This plate joins a sprayer's saddle to its pedestal table; 30 a year, in spray mist. Datum: the pedestal's middle, x right, y back.

Table below: x -45 to 325, y -135 to 450. M12 threads at x 5 (y -90, 60, 200, 390) and x 250 (y -90, 60, 390); 10 mm pins at x 175, y -40 and 340.

On top, screwed from below: side plate, seven M12 at x 57.5, y -105 to 375; rib, M10 at x -17 and 15, y 285; block, M10 at x 95 and 120, y -122.5.

Bolted from above: foot bar, five M12 at x 118, y -25 to 295, with 10 mm pins at y -92 and 375; buffer post, M12 at x 157 and 213, y 220; tray, M6 at x 300, y 130, 270 and 410.

The saddle tips forward with 5 kNm and right with 2 kNm.

The table and the saddle both need a flat seat, so this is a 25 mm steel plate, plasma-cut to 360 x 575 mm and faced on both sides. The bearing faces stay free of powder coat.

Seven M12 screws hold it down. Tipping about the front edge, 5 kNm pulls the rearmost pair with about 3.5 kN each. Tipping about the right edge adds 1.5 kN on the left.

The screws for side plate, rib and block come from below. Their heads sit in 13 mm counterbores, clear of the table, with 12 mm of steel under each head. What is bolted from above finds threads in the plate.

The table's pins enter slip-fit holes, so the saddle lifts off. The foot bar is lined up on the plate and screwed down first. Its pin holes, 467 mm apart, are then drilled and reamed through bar and plate together, and the two stay a pair.

The model, in FreeCAD:

```python
"""Saddle base."""

import math
import FreeCAD as App
import Part
from FreeCAD import Vector


def grid(xs, ys):
    return [(x, y) for x in xs for y in ys]


def both(half, middle=0):
    return (middle - half, middle + half)


def row(first, step, count):
    return [first + step * k for k in range(count)]


def shifted(points, da, db):
    return [(a + da, b + db) for a, b in points]


PITCH = {4: 0.7, 5: 0.8, 6: 1, 8: 1.25, 10: 1.5, 12: 1.75, 16: 2, 20: 2.5}
CLEAR = {4: 4.5, 5: 5.5, 6: 6.6, 8: 9, 10: 11, 12: 13.5}
SINK = {5: 10, 6: 11, 8: 15, 10: 18, 12: 20}
DOWEL_PRESS, DOWEL_SLIP = -0.02, 0.03  # reamers for m6 dowels
DOWEL = (10, 40)
PLATE_T = 45
BASE_X, BASE_Y, BASE_T, BASE_SINK = (-35, 325), (-135, 440), 25, 13
BASE_HOLES = grid([5], (-90, 60, 200, 390)) + grid([250], (-90, 60, 390))
BASE_DOWELS, BASE_TOOLING = grid([175], (-40, 340)), grid((100, 290), (-60, 95, 335))
SIDE_X = 35
SIDE_Y = (-135, 865)
SIDE_MID = SIDE_X + PLATE_T / 2
SIDE_FOOT_YS = row(-105, 80, 7)
SIDE_FEET = grid([SIDE_MID], SIDE_FOOT_YS)
BAR_FEET = grid([38], SIDE_FOOT_YS[1:-1])
BAR_DOWELS = grid([38], (-92, 375))
RIB_Y = 270
RIB_T = 30
RIB_FOOT_XS = (-52, -20)
SHOULDER_T = 25
SHOULDER_XS = (15, 40)
POST_AT = (185, 220)
POST_HOLES = grid(both(28), [0])
TRAY_HOLES = grid([300], (130, 270, 410))
UP, DOWN = Vector(0, 0, 1), Vector(0, 0, -1)


def seats(level, points):
    """Places on the horizontal face that lies at level."""
    return [Vector(x, y, level) for x, y in points]


def block(xs, ys, zs):
    return Part.makeBox(xs[1] - xs[0], ys[1] - ys[0], zs[1] - zs[0], Vector(xs[0], ys[0], zs[0]))


def bore(shape, places, d, depth, way=DOWN):
    return shape.cut([Part.makeCylinder(d / 2, depth, place, way) for place in places])


def drilled(shape, places, d, depth):
    """A hole that ends in the drill's point."""
    shape = bore(shape, places, d, depth)
    point = d / 2 / math.tan(math.radians(59))
    return shape.cut([Part.makeCone(d / 2, 0, point, place + DOWN * depth, DOWN) for place in places])


def tapped(shape, places, m, depth):
    """A blind thread, drilled three pitches deeper."""
    pitch = PITCH[m]
    shape = bore(shape, places, m, depth)
    return drilled(shape, places, core(m, pitch), depth + 3 * pitch)


def core(m, pitch):
    return round(m - pitch + (0.01 if m < 10 else -0.01), 1)


def counterbored(shape, places, m, through, sink, way):
    shape = bore(shape, places, CLEAR[m], through, way)
    return bore(shape, places, SINK[m], sink, way)


RIB_FEET = grid([SIDE_X + x for x in RIB_FOOT_XS], [RIB_Y + RIB_T / 2])
SHOULDER_FEET = grid([SIDE_X + PLATE_T + x for x in SHOULDER_XS], [SIDE_Y[0] + SHOULDER_T / 2])

base = block(BASE_X, BASE_Y, (0, BASE_T))
base = bore(base, seats(BASE_T, BASE_HOLES), CLEAR[12], BASE_T)
base = bore(base, seats(BASE_T, BASE_DOWELS), DOWEL[0] + DOWEL_SLIP, BASE_T)
base = counterbored(base, seats(0, SIDE_FEET), 12, BASE_T, BASE_SINK, UP)
base = counterbored(base, seats(0, RIB_FEET + SHOULDER_FEET), 10, BASE_T, BASE_SINK, UP)
base = bore(base, seats(BASE_T, shifted(POST_HOLES, *POST_AT) + shifted(BAR_FEET, SIDE_X + PLATE_T, 0)), 12, BASE_T)
base = bore(base, seats(BASE_T, shifted(BAR_DOWELS, SIDE_X + PLATE_T, 0)), DOWEL[0] + DOWEL_PRESS, BASE_T)
base = tapped(base, seats(BASE_T, TRAY_HOLES), 6, 13)
base = bore(base, seats(BASE_T, BASE_TOOLING), CLEAR[6], BASE_T)

result = base
Part.show(result)
```
